Under the 6 mm deck of a small indoor robot, this part holds a hobby servo on its side, with the wheel directly on the servo's output, and a small sensor board. Measure from the plane under the servo's ears, the output axis and the deck's underside, 11 mm above that axis. The case, 40.4 × 20 mm, passes inboard through the ear plane, its middle 10.1 mm behind the axis; the ear holes lie on 49.5 × 10 mm. The deck has two 4.5 mm holes, 53 mm apart about the case's middle and 9 mm inboard. The sensor board's holes lie 10.1 mm before and behind the axis, 26.5 mm below the deck, and its back is 9 mm outboard. The wheel puts 10.3 N upward, 22 mm outboard, and 0.30 N m about the axis. Stay 9 mm above the floor, which is 41 mm below the deck. Twelve a year, half for each side of the robot.

The servo needs an upright face and the deck a level one, so I start from stock aluminium angle, 30 × 15 × 3 mm, sawn to 63 mm. That needs no bending or tooling for twelve pieces.

A milled window, 41.6 mm long and 21.75 mm deep from the corner, passes the case with 0.6 mm at each end. It cuts through the foot as well, because the case comes within 1 mm of the deck. Two pads of 10.7 mm remain for the deck bolts, and an 8.25 mm strip joins the sides below.

The wheel's moment is 10.3 × 22 = 227 N mm. Across both sides at the ear holes the section is 2 × 7.7 × 3² / 6 = 23 mm³, so the stress is 10 MPa.

The ear holes are tapped M3, so no nuts are needed behind the leg. The strip has three M2 holes, 20.2 mm apart. The board uses two of them, and the third lets the same bracket serve the other side.

The part in CadQuery (millimetres):

```python
"""Servo bracket, drawn upside down. The outer corner of the angle lies along y; the servo's ears bear on x = 0 and the deck on z = 0.

x points inboard and z down from the deck; y = 0 is the case's middle, 10.1 mm behind the output axis.
"""

import cadquery as cq

CLEAR = {2: 2.2, 2.5: 2.9, 3: 3.4, 4: 4.5}
ACRYLIC = 6
DECK_TOP = 47
DECK_UNDER = DECK_TOP - ACRYLIC
WHEEL_D = 60
AXLE_Z = WHEEL_D / 2
SERVO_X = 75
SERVO_W = 20
SERVO_OFFSET = 10.1  # from the output to the case's middle
EAR_HOLES = (49.5, 10)
ANGLE_LEG, ANGLE_FOOT, ANGLE_T = 30, 15, 3  # stock aluminium angle
BRACKET_L = 63
BRACKET_BOLT_X, BRACKET_BOLT_PITCH = 66, 53
WINDOW_L, WINDOW_R = 41.6, 2.5
WINDOW_DEPTH = DECK_UNDER - AXLE_Z + SERVO_W / 2 + 0.75
REFLECTOR_Z = 14.5
SIDES = (-1, 1)


def grid(wide, long, x=0, y=0):
    """Four places on a rectangle about x, y."""
    return [(x + i * wide / 2, y + j * long / 2) for i in SIDES for j in SIDES]


BRACKET_EAR_AT = grid(*EAR_HOLES, y=DECK_UNDER - AXLE_Z)  # along the bracket, below the deck
BRACKET_BOARD_AT = [(k * 2 * SERVO_OFFSET, DECK_UNDER - REFLECTOR_Z) for k in (-1, 0, 1)]  # three, so that one bracket serves either side
BRACKET_FOOT_AT = [(SERVO_X - BRACKET_BOLT_X, s * BRACKET_BOLT_PITCH / 2) for s in SIDES]

bracket = (
    cq.Workplane("XZ")
    .polyline([
        (0, 0),
        (ANGLE_FOOT, 0),
        (ANGLE_FOOT, ANGLE_T),
        (ANGLE_T, ANGLE_T),
        (ANGLE_T, ANGLE_LEG),
        (0, ANGLE_LEG),
    ])
    .close()
    .extrude(BRACKET_L / 2, both=True)
)
window = (
    cq.Workplane("YZ")
    .rect(WINDOW_L, 2 * WINDOW_DEPTH)
    .extrude(ANGLE_FOOT)
    .edges("|X")
    .fillet(WINDOW_R)
)
ear_holes = cq.Workplane("YZ").pushPoints(BRACKET_EAR_AT).circle(1.5).extrude(ANGLE_T)  # M3
board_holes = cq.Workplane("YZ").pushPoints(BRACKET_BOARD_AT).circle(1).extrude(ANGLE_T)  # M2
foot_holes = cq.Workplane("XY").pushPoints(BRACKET_FOOT_AT).circle(CLEAR[4] / 2).extrude(ANGLE_T)

result = bracket.cut(window).cut(ear_holes).cut(board_holes).cut(foot_holes)
```
